A wet chamber is made of a plastic tub and a lift-off hood that meet flange on flange, and the seam has no gasket. This piece is fixed inside the hood, covers the seam against spray from within, and leads water that runs down the hood into the tub. Take the seam as zero height. There the chamber is 365 x 316 mm outside with 32 mm corners; its walls are 3 thick and lean inward by 3 degrees, both up and down. Moving arms leave 15 mm free inside the walls. The hood, of HDPE, is lifted off by hand, so nothing may catch on the tub. Deionised water must stay clean. 80 are made a year.

The piece is a ring that hangs from the hood into the tub. A flange at 10 above the seam reaches the hood's inner wall and is welded to it all round, so water can't run behind. The ring's wall goes down to 15 below the seam and ends in a small inward curl, where drops fall off well inside the tub.

The wall leans by the same 3 degrees as the tub's and keeps 3.5 clear of it at every height, so the hood lifts off freely. The curl's edge is about 8 in from the chamber wall, out of the arms' way.

HDPE welds to the hood and adds nothing to the water. The ring is vacuum formed as a shallow tray, 25 deep, whose floor is then routed out; the lean serves as draft. A 2 mm wall is enough for a part that carries only drips.

The part in CadQuery (millimetres):

```python
"""Drip lip. Welded all round inside the hood. It hangs 3.5 clear in the tub, covers the seam against spray, and sheds the hood's water 15 below it."""

import math
import cadquery as cq


CHAMBER = (365, 316)
CHAMBER_T = 3
CHAMBER_CORNER = 32
CHAMBER_DRAFT = 3
DRIP_LIP_Z, DRIP_LIP_INSET, DRIP_LIP_T, DRIP_LIP_CURL = (-15, 10), 6, 2, 4  # from the seam, and from the chamber's outside


def size_of(span):
    return span[1] - span[0]


def chamber_rim(margin):
    return cq.Sketch().rect(*[size + 2 * margin for size in CHAMBER]).vertices().fillet(CHAMBER_CORNER + margin)


def drip_lip_form(inset=0):
    return (
        cq.Workplane(cq.Plane(origin=(0, 0, DRIP_LIP_Z[1]), xDir=(1, 0, 0), normal=(0, 0, -1)))
        .placeSketch(chamber_rim(-DRIP_LIP_INSET - inset))
        .extrude(size_of(DRIP_LIP_Z) - inset, taper=CHAMBER_DRAFT)
        .faces("<Z")
        .edges()
        .fillet(DRIP_LIP_CURL - inset)
    )


top, draft = DRIP_LIP_Z[1], math.tan(math.radians(CHAMBER_DRAFT))

flange = (
    cq.Workplane("XY", origin=(0, 0, top - DRIP_LIP_T))
    .placeSketch(chamber_rim(-CHAMBER_T - top * draft))
    .extrude(DRIP_LIP_T)
)
opening = (
    cq.Workplane("XY", origin=(0, 0, DRIP_LIP_Z[0]))
    .placeSketch(chamber_rim(-DRIP_LIP_INSET - DRIP_LIP_CURL - size_of(DRIP_LIP_Z) * draft))
    .extrude(size_of(DRIP_LIP_Z))
)

result = drip_lip_form().union(flange).cut(drip_lip_form(DRIP_LIP_T)).cut(opening)
```
